- Closes the outer end of the second stage of an oil-sealed vacuum pump, carries the rotor's front journal, and lets gas out under oil.
- Datum: shaft axis, y up, seen from outside.
- Stator behind it: 76 mm square, 15 mm thick, 60 mm bore centred at (0, 5). Its outlet, 9 mm across, is at (20.5, -20.5); a 5 mm relief duct from the first stage is at (-22, -22).
- Rotor: 49.92 mm across; journal 11.96 mm, reaching 8 mm past the stator.
- Four M6 screws at (±31, ±31); two 4 mm dowels at (32, 23) and (-32, -12), ending level with the journal.
- One reed strip, 9 mm wide and 53 long, covers both outlets. Two M3 x 6 screws hold it at (±5, -22), under a 1.5 mm stop.
- The plate stands in VG 46 oil. The stage needs a steady trickle of it, with up to 1 bar across the plate.
- 3,450 rpm; 2,000 a year.

The plate is at once a bearing, a sealing face and a valve seat, so I make it of grey cast iron, which runs well against steel in oil and grinds flat. It is 76 mm square and 8 mm thick, to match stator and journal.

One bar on the rotor's side is 0.1 MPa x 50 x 15 = 75 N. Even if this journal took it all, that is 0.8 MPa in the 12 mm bore, so no bush is needed. The bore and dowel holes are made in one set-up, true to 0.02 mm, because they place the rotor.

Two 5 mm ports at (±22, -22) lie under the reed's ends. The M3 holes are blind, so they don't leak into the stage.

Oil enters at (27, -4), outside the rotor but inside the stator's bore. The hole is 0.5 mm for only 3 mm, with 2.5 mm behind it for easy drilling. At 1 bar it passes roughly 1 mL/s of warm oil. Flow rises steeply with the bore, so the small drill matters.

The model, in CadQuery:

```python
"""End plate."""

from math import radians, tan
import cadquery as cq

JOURNAL = 12
END_T = 8
STACK_W = 76
STACK_SCREWS = [(-31, -31), (-31, 31), (31, -31), (31, 31)]
REED_PORT = 22
REED_PORTS = [(side * REED_PORT, -REED_PORT) for side in (-1, 1)]  # relief between the stages, and exhaust: both lie under the oil
DOWELS = [(32, 23), (-32, -12)]
DOWEL_D = 4
OIL_JET = (27, -4)
JET_D = 0.5
JET_L = 3
REED_SCREW = 5
REED_SCREWS = [(side * REED_SCREW, -REED_PORT) for side in (-1, 1)]


def drill(d, depth, pitch=0, thread=0, point=140):
    """A blind hole's body, down from the origin; a tapped hole's d is its thread's."""
    r = (d - pitch) / 2
    mouth = [(d / 2, 0), (d / 2, -thread), (r, -thread)] if pitch else [(r, 0)]
    tip = -depth - r / tan(radians(point / 2))
    return (
        cq.Workplane("XZ")
        .polyline([(0, 0), *mouth, (r, -depth), (0.01, tip), (0, tip)])
        .close()
        .revolve(360, (0, 0), (0, 1))
    )


plate = (
    cq.Workplane("XY")
    .box(STACK_W, STACK_W, END_T, centered=(True, True, False))
    .faces(">Z")
    .workplane(origin=(0, 0, END_T))
    .tag("top")
    .hole(JOURNAL)
    .workplaneFromTagged("top")
    .pushPoints(STACK_SCREWS)
    .hole(6.6)
    .workplaneFromTagged("top")
    .pushPoints(DOWELS)
    .hole(DOWEL_D)
    .workplaneFromTagged("top")
    .pushPoints(REED_PORTS)
    .hole(5)
    .workplaneFromTagged("top")
    .pushPoints([OIL_JET])
    .hole(JET_D)
)

for x, y in REED_SCREWS:
    plate = plate.cut(drill(3, 6.2, 0.5, 5.3).translate((x, y, END_T)))
plate = plate.cut(drill(2.5, END_T - JET_L).translate((*OIL_JET, END_T)))

result = plate
```
